This cover forms the knee and shin of a prosthetic leg. Positions in mm from the knee axis at mid-width.

- Frame: sides at 24.5; front 34 forward, 38 at the brow above the axis, 37.5 at the chin, 160 to 172 down. Fixings: an M3 screw from behind (9.5 outward, 23.5 down); M3 threads in both sides (19 forward, 125 down).
- Kneeling: 1,250 N, passed to the frame; a glued rubber pad 72 high, 2.4 thick.
- Inner side: two lock parts, 16 forward, at 14 up and 69 down. Each stands 31 from the middle and needs a 3 mm finger push through the closed cover.
- Outer side: key access to the damper's three adjusters (9.5 forward, 60 down; 13 forward, 98 down; 14.5 forward, 112 down, on the calf cover's seam); a 12 mm thumb button 12 forward, 86 down, wandering 8 mm.
- Thigh neck: 42 mm, 15 forward, swings back 120°.
- Calf cover: a separate part that closes the back of the shin from 88 down, with a gap of 0.4 at the seam.
- Shin: a 30 mm tube, 6 forward, leaves through the bottom. The sensing member that clamps it has a nose 35 forward and 18.5 to each side, 173 to 180.5 down, which rocks by 1.5°.
- Width at most 100; 300 a year.

Only 300 a year are needed, and the form is full of inner detail, so the shell is printed in PETG and painted. The wall is 2.4 mm.

On a flat floor, kneeling load doesn't rest on the skin. Five ribs, 2.4 mm thick, follow the frame's front at 0.2 mm distance and bear on it. The pad lies in a recess 1.6 mm deep: 0.9 into the skin, within a rim 0.7 high.

The ribs end 28 mm below the axis, but the pad reaches 50 below it. Behind its lowest 22 mm, a plain wall of 1.5 mm would take 36 times the stress found below, and 1,250 N from a step's edge would break it. So this wall grows inward to at least 9 mm in the middle, printed solid and upright, from the ribs down to 62 below the axis, with a leg on each side, 5 mm thick and 22 from the middle, that ends 0.2 mm before the frame's side. The wall's back is flat, 42 forward of the axis. It keeps over 2 mm from the damper, which leans forward at full flexion; a back that followed the skin's curve would leave less than 1 at the damper's corners. A step's edge presses along a line, even at the pad's lower end, 50 below the axis; 12 mm of wall above it and 12 below then share the load. Over the 44 mm between the legs it bends them with at most 1,250 x 44 / 4 / (24 x 9² / 6) = 42 MPa; PETG bears about 50 along its layers.

The finger pushes need no separate buttons. A 1 mm slit frees each tab on all but its rear edge, and the tab is thinned to 0.9 mm so that it bends. A 5 mm peg behind it meets the lock part, and a 1.9 mm plate behind the tab's rear part catches a hard press.

Guides clasp the frame's sides with 0.1 mm of play and take the side screws. A boss takes a threaded insert for the screw from behind.

The back is open for the thigh, with 1.5 mm round the neck. Keys pass through 6 mm holes, and the thumb reaches the wandering button through a slot of 23 x 15 mm.

The part in CadQuery (millimetres):

```python
"""Front shell, upright as worn. The knee axis lies at y = 6, z = 450; the front is -y and the outer side +x."""

import math
import cadquery as cq

KNEE_Y, KNEE_Z = 6, 450
PIVOT_DROP = 163  # knee axis to the pin that carries both the damper and the sensing member
CRANK, CRANK_ANGLE = 25, 135  # from the line to that pin, knee straight


def sin(degrees):
    return math.sin(math.radians(degrees))


def cos(degrees):
    return math.cos(math.radians(degrees))


def tan(degrees):
    return math.tan(math.radians(degrees))


def turned(y, z, degrees):
    return y * cos(degrees) - z * sin(degrees), y * sin(degrees) + z * cos(degrees)


CRANK_Y, CRANK_Z = CRANK * sin(CRANK_ANGLE), -CRANK * cos(CRANK_ANGLE)
TILT = math.degrees(math.atan2(CRANK_Y, PIVOT_DROP + CRANK_Z))  # the damper leans back
UP = (0, 0, 1)
FORWARD = (0, -1, 0)
RIGHT = (1, 0, 0)
LEFT = (-1, 0, 0)
SKIN = [
    (236, 19, -20, 18, -1, 2, 2),
    (239, 22.5, -23.5, 22, -1, 2, 2),
    (246, 25, -26.5, 25.5, -1, 2.05, 2.05),
    (256, 27.5, -30, 28.5, -3, 2.15, 2.15),
    (270, 31.5, -34, 31.5, -6, 2.2, 2.3),
    (283, 35.5, -38, 34, -9, 2.2, 2.4),
    (297, 39.5, -41, 36, -11, 2.2, 2.4),
    (315, 42.5, -43, 37.5, -12, 2.2, 2.4),
    (340, 43.5, -44, 40.5, -10, 2.2, 2.4),
    (363, 42, -44.5, 42.5, -7, 2.2, 2.4),
    (385, 40.5, -45, 43.5, -4, 2.2, 2.4),
    (400, 41, -46, 44.5, -3, 2.2, 2.4),
    (415, 42, -47.5, 45.5, -3, 2.25, 2.45),
    (430, 43, -49, 46, -3, 2.35, 2.55),
    (445, 43, -48.5, 46, -3, 2.5, 2.6),
    (458, 42, -46, 44, -3, 2.65, 2.7),
    (470, 39.5, -42, 40, -3, 2.8, 2.8),
    (479, 37, -38.5, 36, -3, 2.9, 2.8),
    (482.5, 34, -35, 33, -3, 2.9, 2.8),
]
SKIN_SECTIONS = 40
WALL = 2.4
SEAM_GAP = 0.4
SEAM_VIEW = 55  # the seam is drawn square to this direction, in degrees from the front
SEAM = [(14.5, 230), (15, 246), (14, 259), (12, 274), (9.5, 289), (6, 300), (0.5, 313), (-6.5, 325), (-14, 337), (-27.5, 352.5), (-43, 363.5), (-62, 368)]
CALF_TOP, CALF_BACK = 362, 28  # behind this y the calf cover's edge runs level
RIM_PROUD = 0.7
RIM_SEAM = (0.8, 0.3)
PAD_SUNK = 0.9
PAD_GAP = 0.2
RIM = dict(top=(34.5, 477.5), belly=(37.5, 446), bottom=(23, 392.5), radii=(13, 9))
PAD = dict(top=(34.5, 472), belly=(32.5, 440), bottom=(16, 400), radii=(6, 5), flare=30)  # the sides lean out, to stand nearly square to the shell
SHIELD_Y, SHIELD_DEPTH = -40, 18  # where these half widths hold, and how far the outlines reach to either side of it
SLIT, TAB_T, PEG_D = 1, 0.9, 5
TAB_PEGS, BACKING_EDGES, BACKING_T = [(-12, 463), (-9, 381)], (-3, 2), 2  # y and z; y where the plate behind each tab ends
LOCK_TAB = [(12, 474.5, 0), (-7.5, 469.5, 5), (-11.5, 462, 4.5), (8, 457.5, 0)]  # centres and radii along the slit
WALK_TAB = [(15, 407, 0), (-4.5, 386, 9), (-9.5, 374.5, 4), (19, 383.5, 0)]
NECK_GAP = 1.5
REAR_HALF, REAR_TOP_HALF = 32, 24  # the opening that the thigh swings into
REAR_EDGE = [(345, 24, 13), (380, 24.5, 12), (410, 27.5, 17), (440, 31, 22), (465, 27, 22), (490, 20, 20)]
KEY_HOLE = 6
PRELOAD_HOLE = 5
TUBE_HOLE = 34
BOSS_D, RIB_T = 8, 2.4
BROW_SCREW, SIDE_SCREW = (9.5, -23.5), (-19, -125)  # x or y, and height from the knee axis
KNEELING_RIBS, RIB_GAP = (-19, -9.5, 0, 9.5, 19), 0.2
STEP_WALL, STEP_LEGS = (-42, -62), (22, 5)  # behind the pad's lower end, printed solid: y of its back and z of its foot, from the knee axis; x and thickness of its legs
GUIDE_RIB, GUIDE_GAP = 8, 0.1
NOSE_ROOM = 1.2
FRAME_HALF = 24.5
PLATE_IN = 19.1
FRAME_FRONT = -34
BROW_FRONT = -38
BROW_BOTTOM = -28
HEAD_HALF = 13.4
NECK_Y = -15
NECK_D = 42
NECK_BOTTOM = 27
ROOF = -10
STACK_X = 11
STACK_Y = -27.5
NOSE_R = 7.5
NOSE_BOTTOM = -17.5
ADJUSTER_Y, STANCE_Z, SWING_Z, EXTENSION_Z = -19.5, 49.5, 63.5, 102  # the three adjusters face the outer side
RELEASE_Z = 75.5
BUTTON_SLOT = (23, 15)
BOLT_L = 17
BOLT_TIP = -HEAD_HALF - 0.4
PEG_X = BOLT_TIP - BOLT_L - 0.3


def belt(plane, circles, closed=True):
    """Straights and arcs drawn taut round circles (x, y, r), counter-clockwise; r < 0 is a hollow corner, 0 a sharp one."""
    runs = []
    for (ax, ay, ar), (bx, by, br) in zip(circles, circles[1:] + circles[:1] if closed else circles[1:]):
        way = math.atan2(by - ay, bx - ax) + math.asin((ar - br) / math.hypot(bx - ax, by - ay))
        out_x, out_y = math.sin(way), -math.cos(way)
        runs.append(((ax + out_x * ar, ay + out_y * ar), (bx + out_x * br, by + out_y * br)))
    path = plane.moveTo(*runs[0][0])
    for k, (_, end) in enumerate(runs):
        path = path.lineTo(*end)
        following = runs[(k + 1) % len(runs)][0]
        if (closed or k + 1 < len(runs)) and math.dist(following, end) > 1e-6:
            path = path.tangentArcPoint(following, relative=False)
    return path.close() if closed else path.wire()


def slab(circles, start, end):
    """A belt in y and z, drawn from start to end along x."""
    return belt(cq.Workplane("YZ", origin=(start, 0, 0)), circles).extrude(end - start)


def brick(x0, x1, y0, y1, z0, z1):
    (x0, x1), (y0, y1), (z0, z1) = sorted((x0, x1)), sorted((y0, y1)), sorted((z0, z1))
    return cq.Workplane("XY").box(x1 - x0, y1 - y0, z1 - z0, centered=False).translate((x0, y0, z0))


def post(d, at, along, length):
    return cq.Workplane(cq.Plane(origin=at, normal=along)).circle(d / 2).extrude(length)


def eased(rows, count):
    """Rows at even steps, on curves that pass through the given ones and never overshoot them."""
    steps = [math.hypot(b[0] - a[0], max(abs(v - u) for u, v in zip(a[1:4], b[1:4]))) for a, b in zip(rows, rows[1:])]
    rates = [[(v - u) / h for u, v in zip(a, b)] for a, b, h in zip(rows, rows[1:], steps)]
    slopes = [rates[0], *([2 * p * q / (p + q) if p * q > 0 else 0 for p, q in zip(a, b)] for a, b in zip(rates, rates[1:])), rates[-1]]
    out = []
    for i in range(count):
        s, k = i * sum(steps) / (count - 1), 0
        while k < len(steps) - 1 and s > steps[k]:
            s, k = s - steps[k], k + 1
        t, h = s / steps[k], steps[k]
        out.append([(1 + 2 * t) * (1 - t) ** 2 * a + t * (1 - t) ** 2 * h * p + t * t * (3 - 2 * t) * b + t * t * (t - 1) * h * q
                    for a, b, p, q in zip(rows[k], rows[k + 1], slopes[k], slopes[k + 1])])
    return out


def grown(rows, out):
    """The rows of a surface that lies so far outside the given one."""
    moved = []
    for k, (z, half, front, back, *rest) in enumerate(rows):
        a, b = rows[max(k - 1, 0)], rows[min(k + 1, len(rows) - 1)]
        slope = (2 * (b[1] - a[1]) - (b[2] - a[2]) + (b[3] - a[3])) / 4 / (b[0] - a[0])
        across = out / math.hypot(1, slope)
        moved.append((z - across * slope, half + across, front - across, back + across, *rest))
    return moved


def oval(z, half, front, back, mid, n_front, n_back, count=20):
    """A smooth level outline; fullness 2 is an ellipse, 3 a full oval."""
    points = []
    for k in range(count):
        c, s = sin(360 * k / count), cos(360 * k / count)
        depth, n = (back - mid, n_back) if s > 0 else (mid - front, n_front)
        r = (abs(c) ** n + abs(s) ** n) ** (-1 / n)
        points.append(cq.Vector(half * r * c, mid + depth * r * s, z))
    return cq.Wire.assembleEdges([cq.Edge.makeSpline(points, periodic=True, parameters=list(range(count + 1)))])


def skin(out):
    return cq.Workplane(obj=cq.Solid.makeLoft([oval(*row) for row in grown(eased(SKIN, SKIN_SECTIONS), out)]))


def shield(top, belly, bottom, radii, flare=0, grow=0):
    """The outline of the kneeling pad or of its rim, drawn through the front of the shell."""
    ends = []
    for forward in (-SHIELD_DEPTH, SHIELD_DEPTH):
        (top_x, top_z), (belly_x, belly_z), (bottom_x, bottom_z) = [(x + forward * tan(flare), z) for x, z in (top, belly, bottom)]
        outline = (
            cq.Workplane("XZ", origin=(0, SHIELD_Y - forward, 0))
            .moveTo(-bottom_x, bottom_z)
            .lineTo(bottom_x, bottom_z)
            .threePointArc((belly_x, belly_z), (top_x, top_z))
            .lineTo(-top_x, top_z)
            .threePointArc((-belly_x, belly_z), (-bottom_x, bottom_z))
            .close()
            .val()
        )
        outline = outline.fillet2D(radii[0], [v for v in outline.Vertices() if v.Z > belly_z])
        outline = outline.fillet2D(radii[1], [v for v in outline.Vertices() if v.Z < belly_z])
        if grow:
            outline = outline.offset2D(grow)[0]
        ends.append(outline)
    return cq.Workplane(obj=cq.Solid.makeLoft(ends, True))


def before_seam(shift):
    """All that lies in front of and above the seam between shell and calf cover."""
    line = [(u + shift, z + shift) for u, z in SEAM]
    view = cq.Plane(origin=(0, 0, 0), xDir=(cos(SEAM_VIEW), -sin(SEAM_VIEW), 0), normal=(-sin(SEAM_VIEW), -cos(SEAM_VIEW), 0))
    half = (
        cq.Workplane(view)
        .workplane(offset=-90)
        .moveTo(*line[0])
        .spline(line[1:], includeCurrent=True)
        .lineTo(line[-1][0], 500)
        .lineTo(70, 500)
        .lineTo(70, line[0][1])
        .close()
        .extrude(180)
        .intersect(brick(-60, 0, -60, CALF_BACK, 200, 520))
    )
    return half.union(half.mirror("YZ")).union(brick(-60, 60, -60, 60, CALF_TOP + shift, 520))


def tab_slit(circles):
    return belt(cq.Workplane("YZ", origin=(-60, 0, 0)), circles, closed=False).offset2D(SLIT / 2).extrude(30)


def kneeling_rib(x):
    """It follows the frame's brow, and bears on it when the wearer kneels."""
    outline = [(-70, BROW_BOTTOM, 0), (FRAME_FRONT - RIB_GAP, BROW_BOTTOM, 0), (FRAME_FRONT - 10, -4, 10 - RIB_GAP), (BROW_FRONT + 6, 10, -6 - RIB_GAP), (BROW_FRONT - RIB_GAP, 40, 0), (-70, 40, 0)]
    return belt(cq.Workplane("YZ", origin=(x - RIB_T / 2, KNEE_Y, KNEE_Z)), outline).extrude(RIB_T)


def key_holes():
    """A hexagon key reaches the three adjusters from the outer side. The lowest hole only notches the shell's edge at the seam; the upright one lies wholly in the calf cover."""
    places = [turned(ADJUSTER_Y, z, -TILT) for z in (STANCE_Z, SWING_Z, EXTENSION_Z)]
    holes = [post(KEY_HOLE, (FRAME_HALF, KNEE_Y + y, KNEE_Z - PIVOT_DROP + z), RIGHT, 30) for y, z in places]
    return [*holes, post(PRELOAD_HOLE, (STACK_X, KNEE_Y + STACK_Y, SKIN[0][0] - 5), UP, 35)]


def button_slot():
    """The thumb reaches the button on the outer side."""
    y, z = turned(ADJUSTER_Y, RELEASE_Z, -TILT)
    return cq.Workplane("YZ", origin=(FRAME_HALF, KNEE_Y + y, KNEE_Z - PIVOT_DROP + z)).slot2D(*BUTTON_SLOT).extrude(60 - FRAME_HALF)


rail, behind_tabs, lining = KNEE_Y + FRAME_FRONT, skin(-WALL - 0.1), skin(-WALL + 0.7)
brow_screw, (screw_y, screw_z) = (BROW_SCREW[0], rail, KNEE_Z + BROW_SCREW[1]), (KNEE_Y + SIDE_SCREW[0], KNEE_Z + SIDE_SCREW[1])

shell = (
    skin(0)
    .cut(shield(**RIM, grow=RIM_SEAM[0]).cut(skin(-RIM_SEAM[1])))
    .union(skin(RIM_PROUD).intersect(shield(**RIM)))
    .cut(shield(**PAD, grow=PAD_GAP).cut(skin(-PAD_SUNK)))
    .cut(skin(-WALL))
    .intersect(before_seam(SEAM_GAP / 2))
)

for tab, edge in zip((LOCK_TAB, WALK_TAB), BACKING_EDGES):  # thinned from inside and cut free but for the rear edge; a plate behind it takes a hard press
    backing = slab([(y, z, r + RIB_T) for y, z, r in tab], -60, -20).intersect(brick(-60, -20, edge, 60, 0, 500))
    shell = shell.union(backing.intersect(lining).cut(skin(-WALL - BACKING_T)))
    shell = shell.cut(slab(tab, -60, -30).intersect(skin(-TAB_T)).cut(behind_tabs))
    shell = shell.cut(tab_slit(tab).cut(behind_tabs))
for y, z in TAB_PEGS:
    shell = shell.union(post(PEG_D, (PEG_X, y, z), LEFT, 20).intersect(skin(-TAB_T / 2)))

inner = [post(BOSS_D, brow_screw, FORWARD, 30)]
inner += [kneeling_rib(x) for x in KNEELING_RIBS]
(wall_back, wall_foot), (leg_x, leg_t), wall_top = STEP_WALL, STEP_LEGS, KNEE_Z + BROW_BOTTOM + 1  # it runs 1 mm up into the ribs
inner.append(brick(-leg_x, leg_x, -60, KNEE_Y + wall_back, KNEE_Z + wall_foot, wall_top))  # takes a step's edge, and its legs pass the load to the frame's sides
inner += [brick(side * (leg_x - leg_t / 2), side * (leg_x + leg_t / 2), -60, rail - RIB_GAP, KNEE_Z + wall_foot, wall_top) for side in (-1, 1)]
for side in (-1, 1):  # guides that clasp the frame, and are screwed to it between two windows
    guide = brick(side * PLATE_IN, side * (FRAME_HALF + GUIDE_GAP + RIB_T), -60, screw_y + GUIDE_RIB / 2, screw_z - GUIDE_RIB / 2, screw_z + GUIDE_RIB / 2)
    inner.append(guide.cut(brick(0, side * (FRAME_HALF + GUIDE_GAP), rail - 0.3, 0, 0, 500)))
for piece in inner:
    shell = shell.union(piece.intersect(lining))
for hole in [post(4, brow_screw, FORWARD, 8), post(3.4, (-30, screw_y, screw_z), RIGHT, 60), *key_holes()]:
    shell = shell.cut(hole)

flares = [
    cq.Wire.makePolygon([cq.Vector(side * (REAR_HALF + out), edges[side > 0] + out, z) for side, out in ((1, -12), (1, 32), (-1, 32), (-1, -12))], close=True)
    for z, *edges in REAR_EDGE
]
shell = shell.cut(cq.Workplane(obj=cq.Solid.makeLoft(flares)))
shell = shell.cut(brick(-REAR_TOP_HALF, REAR_TOP_HALF, KNEE_Y, 60, KNEE_Z, REAR_EDGE[-1][0]))

neck_width = NECK_D + 2 * NECK_GAP
neck = cq.Workplane("XY", origin=(0, KNEE_Y + NECK_Y + 30, KNEE_Z + NECK_BOTTOM - 1)).slot2D(60 + neck_width, neck_width, 90).extrude(10)
shell = shell.cut(neck)
shell = shell.cut(post(TUBE_HOLE, (0, 0, SKIN[0][0] - 5), UP, 10))
shell = shell.cut(button_slot())

nose_width = 2 * (NOSE_R + NOSE_ROOM)
nose = (
    cq.Workplane("XY", origin=(0, KNEE_Y + STACK_Y, KNEE_Z - PIVOT_DROP + NOSE_BOTTOM - NOSE_ROOM))
    .slot2D(2 * STACK_X + nose_width, nose_width)
    .extrude(ROOF - NOSE_BOTTOM + NOSE_ROOM)
)
shell = shell.cut(nose)

result = shell
```
